Base for a robot's drive unit, which must slide to tension its chain.

Datum: the tops of two steel rails, the centreline between them, and the gearbox shaft, which runs across them 85 mm up.
- The rails' outer faces are 178 mm from the centreline. M8 threads lie in the rails 159 mm out, 77 mm before and behind the shaft.
- Adjustment: 24 mm along the rails. An M8 screw pulls the base away from the driven axle, 159 mm out on the gearbox side and 20 mm up.
- An upright 6 mm plate carries the gearbox, 170 to 176 mm out. Its side edges are 104 mm before and behind the shaft and reach 140 mm up.
- Chain pull: 7.4 kN, 215 mm out, toward the axle and down, with up to 5.2 kN of it along the rails.
- A 120 mm fan blows on the motor at shaft height, 80 mm out on the other side.
- 40 a year.

The chain pulls 42 mm outside the middle of the gearbox plate, so it twists that plate as well as dragging the base along. A flat base would leave the plate standing on one weld. I fold a channel from 3 mm steel instead. Its two walls meet the plate's side edges and rise to 140 mm there, as gussets. Toward the motor they drop to 26 mm, enough to stiffen the base.

Four slots, 33 × 9 mm, give the 24 mm of adjustment. The tensioning screw pulls on a nut welded to the rear wall, close to the base, where the sheet is stiffest. The chain's share along the rails is at most 5.2 kN, or 142 MPa in an M8 thread.

The same wall rises to 152 mm behind the motor and carries the fan over a 114 mm hole, which saves a bracket. The floor has a 260 × 138 mm opening. The cradle is laser-cut, folded, and painted after the plate is welded in.

CAD program (build123d, mm):

```python
"""Cradle."""

from itertools import permutations
from math import atan2, degrees, sqrt, tan
from build123d import *

RIGHT = (1, 0, 0)
AFT = (0, 1, 0)
DOWN = (0, 0, -1)
SEAM_GAP = 0.2
BEND_RELIEF = 1
CLEARANCE = {3: 3.4, 4: 4.5, 5: 5.5, 6: 6.6, 8: 9, 10: 11, 12: 13.5}
WELD_NUT = {8: (10.5, 14, 6.5), 12: (14.8, 19, 10)}  # DIN 929: pilot, across flats, height
RAIL_X = 175
RAIL_T = 3
RAIL_TOP = 375
RAIL_FLANGE = 30
RAIL_BOLT_X = 159
AXLE_PITCH = 590
AXLES_A_SIDE = 4
WHEEL_R = 260
AXLE_Y = [AXLE_PITCH * (k - (AXLES_A_SIDE - 1) / 2) for k in range(AXLES_A_SIDE)]
DRIVEN_AXLE = 2
DRIVE_AFT = 152
DRIVE_RISE = 200
DRIVE_X = 170
DRIVE_Y, DRIVE_Z = AXLE_Y[DRIVEN_AXLE] + DRIVE_AFT, WHEEL_R + DRIVE_RISE
CRADLE_HALF = 104
CRADLE_T = 3
CRADLE_HIGH = 140
CRADLE_LOW = 26
CRADLE_BOLT_Y = 77
CRADLE_SLOT = 24
JACK_H = 40
MOTOR_FAN_X = -80
MOTOR_FAN_SIZE = 120
MOTOR_FAN_BOLTS = 105


def facing(point, way, x=None):
    """A place at point whose z axis looks along way."""
    return Plane(origin=point, z_dir=way, x_dir=x).location


def on(frames, places):
    return [frame * place for frame in frames for place in places]


def within(frame, places):
    return on([frame.inverse()], places)


def behind(places, depth):
    """The same places on the far side of a wall."""
    return on(places, [Pos(0, 0, -depth) * Rot(180, 0, 0)])


def circle_of(count, d, start=0, z=0):
    return [Rot(0, 0, start + 360 * k / count) * Pos(d / 2, 0, z) for k in range(count)]


def grid_of(across, along, z=0):
    return [Pos(i * across / 2, j * along / 2, z) for j in ((-1, 1) if along else (0,)) for i in ((-1, 1) if across else (0,))]


QUARTER = Rot(0, 0, 90)
SIDES = [Location(), Rot(0, 0, 180)]  # the left running gear is the right one turned half round
CRADLES = on(SIDES, [Pos(0, DRIVE_Y, RAIL_TOP)])
CRADLE_BOLT_SPOTS = grid_of(2 * RAIL_BOLT_X, 2 * CRADLE_BOLT_Y, CRADLE_T)
JACK_SPOT = facing((RAIL_BOLT_X, CRADLE_HALF, JACK_H / 2), AFT, RIGHT)  # a screw behind the rear wall draws each cradle away from the driven axle, against its chain
MOTOR_FAN_SPOT = facing((MOTOR_FAN_X, CRADLE_HALF + CRADLE_T, DRIVE_Z - RAIL_TOP), AFT, RIGHT)
MOTOR_FANS = on(CRADLES, [MOTOR_FAN_SPOT])
MOTOR_FAN_SCREWS = behind(on(MOTOR_FANS, circle_of(2, MOTOR_FAN_BOLTS * sqrt(2), 45)), CRADLE_T)


def holes(places, d, depth):
    with Locations(*places):
        Hole(d / 2, depth)


def slots(places, length, width, depth):
    for place in places:
        with BuildSketch(Plane(place)) as sketch:
            SlotOverall(length, width)
        extrude(sketch.sketch, depth, both=True, mode=Mode.SUBTRACT)


def windows(places, width, length, radius, depth):
    for place in places:
        with BuildSketch(Plane(place)) as sketch:
            RectangleRounded(width, length, radius)
        extrude(sketch.sketch, depth, both=True, mode=Mode.SUBTRACT)


def normal_of(corners):
    return sum((a.cross(b) for a, b in zip(corners, corners[1:] + corners[:1])), Vector()).normalized()


def shared_edge(one, other):
    return next(((a, b) for a in range(len(one)) for b in range(len(other))
                 if one[a] == other[(b + 1) % len(other)] and one[(a + 1) % len(one)] == other[b]), None)


def set_back(corners, insets):
    """A panel with each edge moved in by its own inset."""
    normal, moved = normal_of(corners), []
    inward = [normal.cross(b - a).normalized() for a, b in zip(corners, corners[1:] + corners[:1])]
    for k, corner in enumerate(corners):
        c = inward[k - 1].dot(inward[k])
        moved.append(corner + (inward[k - 1] * (insets[k - 1] - c * insets[k]) + inward[k] * (insets[k] - c * insets[k - 1])) / (1 - c * c))
    return moved


def folded(base, flanges, t, r, side):
    """Sheet metal of thickness t, on that side of the base panel. A flange is (the panel it is bent from, its corners); r is the inside radius."""
    panels, bends = [[Vector(p) for p in base]], []
    if normal_of(panels[0]).dot(Vector(side)) < 0:
        panels[0].reverse()
    for parent, corners in flanges:
        corners = [Vector(p) for p in corners]
        panels.append(corners if shared_edge(panels[parent], corners) else corners[::-1])
        a, b = shared_edge(panels[parent], panels[-1])
        along, normal = (panels[-1][b] - panels[-1][(b + 1) % len(corners)]).normalized(), normal_of(panels[parent])
        angle = atan2(normal_of(panels[-1]).dot(along.cross(normal)), normal_of(panels[-1]).dot(normal))
        bends.append((parent, a, len(panels) - 1, b, along, normal, angle, r if angle > 0 else -r - t))
    insets = [[0] * len(panel) for panel in panels]
    for i, j in permutations(range(len(panels)), 2):
        if seam := shared_edge(panels[i], panels[j]):
            insets[i][seam[0]] = SEAM_GAP
    for i, a, j, b, _, _, angle, radius in bends:
        insets[i][a] = insets[j][b] = radius * tan(angle / 2)
    flats = [set_back(panel, inset) for panel, inset in zip(panels, insets)]
    solids = [extrude(Face(Wire.make_polygon(flat)), t, normal_of(flat), mode=Mode.PRIVATE) for flat in flats]
    for i, a, j, b, along, normal, angle, radius in bends:
        start = flats[i][a]
        ends = [(flat[k % len(flat)] - start).dot(along) for flat, k in ((flats[i], a + 1), (flats[j], b), (flats[j], b + 1))]
        before, after = [BEND_RELIEF * any(other[:2] == (i, (a + step) % len(flats[i])) for other in bends) for step in (-1, 1)]
        first, last = start + along * max(before, ends[2]), start + along * min(ends[0] - after, ends[1])
        cut_edge = Face(Wire.make_polygon([first, last, last + normal * t, first + normal * t]))
        solids.append(revolve(cut_edge, Axis(start - normal * radius, along * angle), abs(degrees(angle)), mode=Mode.PRIVATE))
    add(solids)


def oblong(half_x, half_y, z):
    return [(-half_x, -half_y, z), (half_x, -half_y, z), (half_x, half_y, z), (-half_x, half_y, z)]


end, fan_half, fan_top = RAIL_X + RAIL_T, MOTOR_FAN_SIZE / 2 + 6, DRIVE_Z - RAIL_TOP + MOTOR_FAN_SIZE / 2 + 7
gusset = [(-end, CRADLE_LOW), (-end, CRADLE_T), (end, CRADLE_T), (end, CRADLE_HIGH), (DRIVE_X - 20, CRADLE_HIGH), (0, CRADLE_LOW)]
fan_wall = [(MOTOR_FAN_X + s * fan_half, z) for s, z in ((1, CRADLE_LOW), (1, fan_top), (-1, fan_top), (-1, CRADLE_LOW))]
with BuildPart() as cradle:
    folded(oblong(end, CRADLE_HALF, CRADLE_T), [(0, [(x, y, z) for x, z in wall]) for y, wall in ((-CRADLE_HALF, gusset), (CRADLE_HALF, gusset + fan_wall))], CRADLE_T, CRADLE_T, DOWN)
    slots(on(CRADLE_BOLT_SPOTS, [QUARTER]), CRADLE_SLOT + CLEARANCE[8], CLEARANCE[8], 4)
    windows([Location()], 2 * (RAIL_X - RAIL_FLANGE - 15), 2 * (CRADLE_HALF - 35), 25, 4)
    holes([JACK_SPOT], WELD_NUT[8][0], CRADLE_T)
    holes([MOTOR_FAN_SPOT], MOTOR_FAN_SIZE - 6, CRADLE_T)
    holes(within(CRADLES[0], MOTOR_FAN_SCREWS), CLEARANCE[4], CRADLE_T)

result = cradle.part
```
